A push solenoid presses a breaker's trip button, and needs a bracket to hold it beside a rail. Datum: the solenoid's axis, which is square to the door, and the rail's front face.

The rail's centreline runs 73 mm to the right of the axis. The rail is 38.1 mm wide, with a T-slot along the middle of its front face for M8 screws. The solenoid's flat mounting foot stands 26.5 mm right of the axis, parallel to the rail and square to the door. It has four holes for M4 screws, 57 mm apart along the rail, at 54.9 and 87.9 mm in front of the rail's face. A magnet's mounting plate lies against the rail's outer side, 92 mm right of the axis, and stands 15.9 mm in front of the rail's face beside the bracket.

The solenoid weighs 0.8 kg and pushes with 29 N. The button's place varies by 3 mm in both directions, so the bracket must be adjustable along and across the rail. The tool is carried by hand and used indoors. Quantity: 60 a year.

The two mounting faces are square to each other, so stock 6061 angle gives the shape with two saw cuts, one to length and one to trim a leg. A leg of 101.6 mm reaches past the upper M4 holes at 87.9 mm. The other leg, 63.5 mm in stock and cut down to 60 mm, runs from the solenoid's foot to nearly the rail's outer edge.

A length of 76.2 mm takes both pairs of M4 threads, 57 mm apart, with 9.6 mm from their centres to the ends. The M8 slots use the same spacing.

Adjustment along the rail comes from the T-slot. Across it, two slots 25.4 mm long and 9 mm wide have room for at least 5.7 mm either way. But a full 63.5 mm leg would end 2 mm from the magnet's plate, so the bracket could move only 2 mm to the right, 1 mm short of the 3 mm asked. That is why this leg is cut down to 60 mm: it gives 5.5 mm to the right, and leaves over 3 mm of metal beyond the slots.

The 6.35 mm wall comes with the angle. It gives the M4 screws over one and a half diameters of thread, so no nuts are needed. At the rail's edge 29 N x 54 mm bends it by only 3 MPa.

The model, in build123d:

```python
"""Solenoid bracket.

The origin lies in the rail's front face, 26.5 mm right of the solenoid's axis, in the plane of its foot.
x points right, y along the rail and z away from the door. RAIL_X, ANGLE_X and SOLENOID_AT are measured
from the whole tool's origin instead.
"""

from build123d import *

RIGHT = (1, 0, 0)
UP = (0, 0, 1)
BOTH = (-1, 1)
ON_BASE = (Align.CENTER, Align.CENTER, Align.MIN)
CLEAR = {3: 3.4, 4: 4.5, 5: 5.5, 6: 6.6, 8: 9.0}
PLATE = 6.35
RAIL = 38.1
FRAME_W = 254
RAIL_X = (FRAME_W - RAIL) / 2
ANGLE_X, ANGLE_W, ANGLE_H, ANGLE_L = 61.5, 60, 101.6, 76.2  # the 63.5 leg is cut down to 60, to clear the magnet's plate
SOLENOID_AT = Vector(35, 98, 81)
FOOT_SCREWS = [(s * 28.5, z) for z in (12, 45) for s in BOTH]
SLOT_L = 25.4
ANGLE_SLOTS = [(RAIL_X - 2.5 - ANGLE_X, s * 28.5, PLATE) for s in BOTH]
ANGLE_TAPS = [(0, y, SOLENOID_AT.Z + z - RAIL) for y, z in FOOT_SCREWS]


def at(point, out=UP, along=None):
    """A place whose z points out of a face."""
    return Plane(point, x_dir=along, z_dir=out).location


def on(points, out=UP):
    return Locations(*[at(point, out) for point in points])


def rod(points, way, d, length, mode=Mode.ADD):
    """A round boss from each point along a direction."""
    with on(points, way):
        Cylinder(d / 2, length, align=ON_BASE, mode=mode)


def bore(points, way, d, depth):
    rod(points, way, d, depth, Mode.SUBTRACT)


with BuildPart() as bracket:
    with BuildSketch(Plane.XZ):
        Rectangle(ANGLE_W, PLATE, align=Align.MIN)
        Rectangle(PLATE, ANGLE_H, align=Align.MIN)
    extrude(amount=ANGLE_L / 2, both=True)
    with BuildSketch():
        with Locations(*[slot[:2] for slot in ANGLE_SLOTS]):
            SlotOverall(SLOT_L, CLEAR[8])
    extrude(amount=PLATE, mode=Mode.SUBTRACT)
    bore(ANGLE_TAPS, RIGHT, 4, PLATE)

result = bracket.part
```
